- Function: roof of a sack gripper. It passes the load from a lifting cylinder to two end plates.
- Datum: middle of its top face; x along the jaws' hinges, y across, z up.
- End plates: inner faces at x = ±164, joined for good.
- Lifting cylinder: 77 mm square, passing down through the centre. It stands in a saddle whose two walls hang from the underside at x = ±47, from y = -85 to 85. Pull: 1.3 kN.
- At x = 92 the jaw drive pokes out on both sides. Toward -y it is 32 mm wide, with its top at z = -52. Toward +y it is a 75 mm wide body, with its top at z = -31, out to y = 150. As the jaws open, both sides draw in and rise, by up to 7 mm; the body's outer top edge passes y = 136 at z = -28.7.
- Three air tubes in grommets for 14 mm holes in 4 mm sheet, at x = -68, -96 and -124, y = -80.
- A small valve hangs below on two M4 screws at x = -128 and -92, y = 2.
- Dust, knocks; 300 a year.

The pull enters at the saddle's walls and leaves at the end plates, so the roof bends with 0.65 kN × 117 mm = 76 N m. A flat 4 mm sheet, 252 mm wide with the cylinder's opening cut out, would bear about 165 MPa and sag. Two skirts folded down some 95 mm make it a deep channel and shield what is below.

It is one piece of 4 mm S235, laser-cut and bent twice; the grommets fit that thickness. It is 328 mm long, to sit between the end plates. The skirts slope at 62°.

The central window is 79 mm square with 5 mm corners, 1 mm clear of the cylinder all round.

Each skirt has a notch at x = 92, open to its lower edge: 56 mm wide for the narrow side of the drive and 90 mm for the 75 mm body. Both stop 26 mm short of the bend line, which clears the body's top, by 2.6 mm where it swings past, and keeps a strip of skirt to stiffen the roof there.

CAD program (build123d, mm):

```python
"""Hood."""

from collections import namedtuple
from math import atan2, cos, degrees, radians, sin
from build123d import *

MEDIUM = 6
SHEET = 4
Thread = namedtuple("Thread", "d pitch")
G38 = Thread(16.66, 1.337)
M4 = Thread(4, 0.7)
M8 = Thread(8, 1.25)
M16_FINE = Thread(16, 1.5)
Cyl = namedtuple("Cyl", "bore stroke dead rod side bolts screw nose_d nose_l stick_out thread thread_l port")  # dead: the length over the covers, less the stroke
HOIST = Cyl(63, 630, 121, 20, 77, 56.5, M8, 45, 24, 37, M16_FINE, 32, G38)
BOX_L = 340
HOOD_TOP = 252
SKIRT_L = 108
SKIRT_SLOPE = 62
HOOD_L = BOX_L - 2 * MEDIUM
HOOD_LINE = [(side * (HOOD_TOP / 2 + run * cos(radians(SKIRT_SLOPE))), -SHEET / 2 - run * sin(radians(SKIRT_SLOPE))) for side, run in ((-1, SKIRT_L), (-1, 0), (1, 0), (1, SKIRT_L))]
NOTCH_WS, NOTCH_FROM, NOTCH_R, HOOD_WINDOW = (56, 90), 26, 5, HOIST.side + 2  # the notches toward -y and +y, for the jaw drive
HOOD_HOLES, HOOD_HOLE_D = ((-68, -80), (-96, -80), (-124, -80)), 14
INTERLOCK_AT = (-110, -10)
INTERLOCK_SCREWS = ((-18, 12), (18, 12))
JAW_HOLE_PITCH = 92
JAW_ARM_X = JAW_HOLE_PITCH
CUT = Mode.SUBTRACT


def beside(line, offset):
    """The corners of a polyline that runs parallel to another, on its left."""
    ways = [(Vector(b) - Vector(a)).normalized() for a, b in zip(line, line[1:])]
    lefts = [Vector(-w.Y, w.X) for w in ways]
    corners = [Vector(p) + (a + b) * (offset / (1 + a.dot(b))) for p, a, b in zip(line, lefts[:1] + lefts, lefts + lefts[-1:])]
    return [(c.X, c.Y) for c in corners]


def turn_at(line, i):
    """Degrees by which a polyline turns left at a corner."""
    (x0, y0), (x1, y1), (x2, y2) = line[i - 1:i + 2]
    return (degrees(atan2(y2 - y1, x2 - x1) - atan2(y1 - y0, x1 - x0)) + 180) % 360 - 180


def folded_section(line, t, plane, radius=None):
    """Sheet folded along a centre line; the inside radius is one thickness unless another is given."""
    left, right, radius = beside(line, t / 2), beside(line, -t / 2), radius or t
    with BuildSketch(plane) as section:
        Polygon(*right, *left[::-1], align=None)
        for i in range(1, len(line) - 1):
            inner, outer = (left[i], right[i]) if turn_at(line, i) > 0 else (right[i], left[i])
            fillet(section.vertices().sort_by_distance((*inner, 0))[0], radius)
            fillet(section.vertices().sort_by_distance((*outer, 0))[0], radius + t)
    return section.sketch


def facet(line, i):
    """The middle plane of one flat of a sheet that is folded in Y and Z: x along X, y from corner i to the next."""
    (y0, z0), (y1, z1) = line[i:i + 2]
    return Plane(origin=(0, y0, z0), x_dir=(1, 0, 0), z_dir=(0, z0 - z1, y1 - y0))


with BuildPart() as part:
    extrude(folded_section(HOOD_LINE, SHEET, Plane.YZ), HOOD_L / 2, both=True)
    with BuildSketch():
        RectangleRounded(HOOD_WINDOW, HOOD_WINDOW, NOTCH_R)
        with Locations(*HOOD_HOLES):
            Circle(HOOD_HOLE_D / 2)
        with Locations(INTERLOCK_AT):
            with Locations(*INTERLOCK_SCREWS):
                Circle(M4.d / 2)
    extrude(amount=-SHEET, mode=CUT)
    for plane, edge, width in zip((facet(HOOD_LINE, 0), facet(HOOD_LINE, 2)), (0, SKIRT_L), NOTCH_WS):
        with BuildSketch(plane):
            with Locations((JAW_ARM_X, edge)):
                RectangleRounded(width, 2 * (SKIRT_L - NOTCH_FROM), NOTCH_R)
        extrude(amount=SHEET, both=True, mode=CUT)

result = part.part
```
